- Insulates one end of a stator tooth and shapes the coil where it turns round the core. Heights are from the core's end face, radii from the motor's axis.
- Tooth: 10.5 mm wide, radius 43.5 to 54; its shoe in front is 20.4 wide. A 2 mm hole in the yoke at radius 56 is there to locate the cap.
- Slot insulation, 0.25 thick, stands 3 mm out of the core along both flanks, the back of the shoe and the yoke, and must be lapped.
- Coil: 64 turns of 0.85 mm enamelled wire, laid by a needle. Near the shoe it piles up to about 6 mm above the core, at the yoke to 12.
- On one end of the stator a ring-shaped board rests at height 13, with 1.8 mm holes at radius 55.5.
- The rotor turns at 41.8 mm radius. At the end without the board, a fixed round plate of 42 mm radius lies at height 4 to 6.5.
- Up to 147 C, in varnish. 480,000 a year.

The wire must not bend over a steel edge, and it must start above the slot insulation. That makes the saddle 4.5 mm high: 3 mm lapped by the insulation, then 1.5 mm radii for the 0.85 wire. It is as wide as the tooth, so the insulation runs straight from steel to plastic.

Two cheeks keep the turns from sliding off. The inner one is 9 mm high and stays about 0.5 mm clear of the rotor and 0.4 of the fixed plate. The outer one is 13 mm, above the full coil, and its top carries the board; a 1.6 mm pin locates it. A tapered peg, 1.9 mm at its root, finds the yoke's hole. It has 0.1 mm of play there, so it locates the cap but doesn't grip: the winding fixture must press the caps on until the first turns tie them down.

I mould it in PPS with 40 % glass for the heat, parted on the face that lies on the tooth. A pocket in that face leaves 2 mm over it, so the saddle doesn't sink. Both stator ends use the same cap, so one mould serves.

CAD program (OpenSCAD, mm):

```openscad
/* Tooth cap. A saddle for the coil's end between two cheeks, all three lapped by the liners; a peg finds the yoke, and a pin locates the connection board on the outer cheek. */

$fn = 96;
eps = 0.01;

DRAFT = 1 * 2 / 2;
CORE_DRAFT = 2;
TEETH = 12;
TOOTH_W = 10.5;
SHOE_BACK = 43.5;
YOKE_IN = 54;
SLOT_MOUTH = 2.8;
COIL_GAP = 1.3;
PEG_D = 2;
PEG_L = 2.5;
PEG_R = 56;
CREEPAGE = 3;
SADDLE_R = 1.5;
CHEEK_H = 9;
CAP_H = 13;
PIN_D = 1.6;
PIN_L = 3;
SADDLE_H = CREEPAGE + SADDLE_R;
PIN_R = YOKE_IN + 1.5;

HALF_PITCH = 180 / TEETH;

// How far from a tooth's middle, at v along it, a point lies that keeps the gap from the slot's middle.
function beside(v, gap) = v * tan(HALF_PITCH) - gap / cos(HALF_PITCH);

function both_sides(half) =
    concat(half, [for (i = [len(half) - 1 : -1 : 0]) [half[i][0], -half[i][1]]]);

SHOE_TIP = beside(SHOE_BACK, SLOT_MOUTH / 2);

flank = TOOTH_W / 2;
wide = beside(YOKE_IN, COIL_GAP);

// A convex outline drawn up to h, its sides leaning in by the angle.
module drafted(h, angle) {
    hull() {
        linear_extrude(eps) children();
        translate([0, 0, h - eps])
            linear_extrude(eps) offset(delta = -h * tan(angle)) children();
    }
}

module saddle_pocket() {
    h = SADDLE_H - 2;
    r = 1;
    x = (YOKE_IN - SHOE_BACK - 2) / 2 - r;
    y = (TOOTH_W - 4) / 2 - r;
    translate([(SHOE_BACK + YOKE_IN) / 2, 0, -eps])
        hull()
            for (i = [-1, 1], j = [-1, 1])
                translate([i * x, j * y, 0])
                    cylinder(h = h + eps, r1 = r + eps * tan(CORE_DRAFT), r2 = r - h * tan(CORE_DRAFT));
}

module saddle() {
    points = [[-flank, 0], [flank, 0], [flank - 0.08, SADDLE_H], [-flank + 0.08, SADDLE_H]];
    translate([SHOE_BACK - 0.5, 0, 0])
        rotate([90, 0, 90])
            linear_extrude(YOKE_IN - SHOE_BACK + 1)
                hull() {
                    offset(r = SADDLE_R) offset(delta = -SADDLE_R) polygon(points);
                    // the foot stays sharp
                    polygon([points[0], points[1], [0, SADDLE_R]]);
                }
}

difference() {
    union() {
        saddle();

        // inner cheek
        drafted(CHEEK_H, 0.6)
            translate([SHOE_BACK - 1.15, -SHOE_TIP + 0.3])
                square([1.15, 2 * SHOE_TIP - 0.6]);

        // outer cheek
        drafted(CAP_H, DRAFT)
            polygon(both_sides([[YOKE_IN, -wide], [YOKE_IN + 1.8, -wide], [YOKE_IN + 3.2, -4]]));

        // board pin
        translate([PIN_R, 0, CAP_H - eps])
            cylinder(h = PIN_L + eps, r1 = PIN_D / 2, r2 = PIN_D / 2 - 0.1);

        // yoke peg
        translate([PEG_R, 0, -PEG_L])
            cylinder(h = PEG_L + eps, r1 = PEG_D / 2 - 0.15, r2 = PEG_D / 2 - 0.05);
    }
    saddle_pocket();
}
```
